Inside a balance a small motor raises and lowers a 100 g calibration bar through a swinging lifter. This part carries motor, lifter and a light barrier, and keeps the bar from escaping in y when the balance lies on its front or back. Datum: y from the bar's axis toward the lifter's pivot, z from the case's bosses, x from the centre, in mm.

- Bosses: M3 at x ±12, y 34.
- Lifter: 53.5 wide outside, swings on a 4 mm axle along x at y 44, z 34.
- Motor: outside, at one end, its shaft along x at y 22, z 10. Centring boss 4 across, M1.6 threads 4.5 to either side in y.
- Light barrier: foot on the floor, M2 screw at x 0, y 28.
- Bar: ends 13 across, reaching x ±35, axis at z 35 parked and 33.5 lowered. It must not be touched in use.
- A weighing cradle moves within x ±18, up to y 11. A wall stands at y 51.
- 8,000 a year.

Pivot, motor and bar must agree with one another, so I put the seats of axle and motor and the bar's forks into one piece: a channel stamped and bent from 1.5 mm 5052 aluminium.

The cheeks stand 54.2 mm apart inside, which leaves the lifter 0.35 mm a side. Both have the same outline and holes, so the motor's pattern appears twice though one side uses it.

Toward the bar each cheek runs out into a fork, 16 mm wide between its prongs. Round a 13 mm bar end that is 1.5 mm clear fore and aft. The fork's floor at z 25.5 stays 1.5 mm below the lowered bar. So the bar hangs free in use, and is caught by a prong if the balance is tipped onto its front or back.

The floor begins at y 13, 2 mm beyond the cradle, and the channel ends at y 50, before the wall. The axle holes are 4.2 mm, and the motor's boss sits in a 4.1 mm hole.

The model, in FreeCAD:

```python
"""Drive bracket. The bar's axis is at y = 24. The floor's underside, on the bosses, is z = 0; axle_z and cam_z count from 4 mm above it."""

import FreeCAD as App
import Part
from FreeCAD import Vector
from math import sin, tan

carrier_t = 4
sheet_t, bend_r = 1.5, 1.5
weight_y = 24
spigot_d = 13
pivot_y, axle_z, axle_d = 68, 30, 4
bracket_x, bracket_z, bracket_screws = 28.6, -carrier_t, [(-12, 58), (12, 58)]
cam_y = 46
cam_z = 6
motor_screw = 4.5
home_y = 45
home_screw = 7


def outline(corners, u_dir):
    """A face through corners (u, v) or (u, v, radius), with v along z."""
    points = [u_dir * c[0] + Vector(0, 0, c[1]) for c in corners]
    bends = []
    for i, (p, c) in enumerate(zip(points, corners)):
        if len(c) == 2:
            bends.append((p,))
            continue
        radius = c[2]
        a = (points[i - 1] - p).normalize()
        b = (points[(i + 1) % len(points)] - p).normalize()
        angle = a.getAngle(b) / 2
        reach = radius / tan(angle)
        middle = p + (a + b).normalize() * (radius / sin(angle) - radius)
        bends.append((p + a * reach, middle, p + b * reach))
    edges = []
    for i, bend in enumerate(bends):
        edges.append(Part.LineSegment(bends[i - 1][-1], bend[0]).toShape())
        if len(bend) == 3:
            edges.append(Part.Arc(*bend).toShape())
    return Part.Face(Part.Wire(edges))


knee, fork = sheet_t + bend_r, spigot_d / 2 + 1.5  # the bracket's forks keep the weight in place without touching it
cheek = [(37, 0), (37, 19, 3), (weight_y - 13, 19, 3), (weight_y - 13, 40, 2), (weight_y - fork, 40, 1), (weight_y - fork, 25.5, 4),
         (weight_y + fork, 25.5, 4), (weight_y + fork, 40, 1), (pivot_y + 6, 40, 4), (pivot_y + 6, 0)]
cheek_holes = [(pivot_y, axle_z - bracket_z, axle_d + 0.2), (cam_y, cam_z - bracket_z, 4.1),
               *[(cam_y + s * motor_screw, cam_z - bracket_z, 1.8) for s in (-1, 1)]]
floor_holes = [(*at, 3.4) for at in bracket_screws] + [(0, home_y + home_screw, 2.4)]


def make_channel(half, cheek, cheek_holes, floor_holes):
    """A sheet bent to a U; the floor's underside is z = 0."""
    top = max(c[1] for c in cheek) + 1
    length = max(c[0] for c in cheek) + 1
    inner = half - sheet_t
    section = outline([(-half, top), (-half, 0, knee), (half, 0, knee), (half, top),
                       (inner, top), (inner, sheet_t, bend_r), (-inner, sheet_t, bend_r), (-inner, top)], Vector(1, 0, 0))
    sheet = section.extrude(Vector(0, length, 0))

    # the side view, cut across the whole width
    across = Vector(2 * half + 2, 0, 0)
    side = outline(cheek, Vector(0, 1, 0)).translated(across * -0.5).extrude(across)
    channel = sheet.common(side)

    holes = [Part.makeCylinder(d / 2, across.x, Vector(-half - 1, y, z), Vector(1, 0, 0)) for y, z, d in cheek_holes]
    holes += [Part.makeCylinder(d / 2, sheet_t + 2, Vector(x, y, -1)) for x, y, d in floor_holes]
    return channel.cut(holes)


result = make_channel(bracket_x, cheek, cheek_holes, floor_holes)
Part.show(result)
```
